The depth stop of a hand-fed drill must let its dial turn 662 degrees, the quill's whole stroke, although a pin in the dial and a pin in the housing would allow less than one turn if they met directly. This loose part links them: it turns on a fixed neck, 66 mm in diameter and 4.3 mm long, in front of the housing's face, where the housing's pin stands at 41 mm radius and the dial's pin circles at 45.5 mm, both 4 mm thick, inside a recess of 96 mm diameter in the dial. A hand on the feed levers can drive the stop with 24 N m; the place is oily and dusty, and 200 machines a year need one each.

The two pins miss each other by 0.5 mm, so something must reach both. A ring with one tab does: the dial's pin picks up the tab, takes it round almost a full turn, and presses it against the housing's pin.

The tab's width costs angle. At 10 mm, tab and pins take up 37 degrees of two turns, which leaves 683 for the 662 needed. At 20 mm only 655 would be left, and the last of the stroke would be lost.

The tab reaches 47.2 mm from the centre, past the middle of the dial's pin and clear of the recess. The ring itself is 76 mm across, 1 mm inside the housing's pin, and its 66.4 mm bore runs freely on the neck.

At 24 N m the pins press with 530 to 590 N from opposite sides, and the tab sees about 37 MPa where the housing's pin bears. Mild steel carries that, so I laser-cut the ring from 4 mm sheet, which leaves 0.3 mm of end play, and blacken it.

The model, in FreeCAD:

```python
"""Stop ring."""

import FreeCAD as App
import Part
from FreeCAD import Vector

CUP_NECK_D = 66
DIAL_RECESS_D = 96
STOP_RING_D = 76
STOP_RING_T = 4
STOP_TAB_W = 10

tab_end = DIAL_RECESS_D / 2 - 0.8

ring = Part.makeCylinder(STOP_RING_D / 2, STOP_RING_T)

tab = Part.makeBox(tab_end, STOP_TAB_W, STOP_RING_T, Vector(0, -STOP_TAB_W / 2, 0))
corners = [
    e for e in tab.Edges
    if abs(e.CenterOfMass.x - tab_end) < 1e-6 and abs(e.CenterOfMass.z - STOP_RING_T / 2) < 1e-6
]
tab = tab.makeFillet(1, corners)

hole = Part.makeCylinder((CUP_NECK_D + 0.4) / 2, STOP_RING_T + 2, Vector(0, 0, -1))
ring = ring.fuse(tab).removeSplitter().cut(hole).removeSplitter()

result = ring
Part.show(result)
```
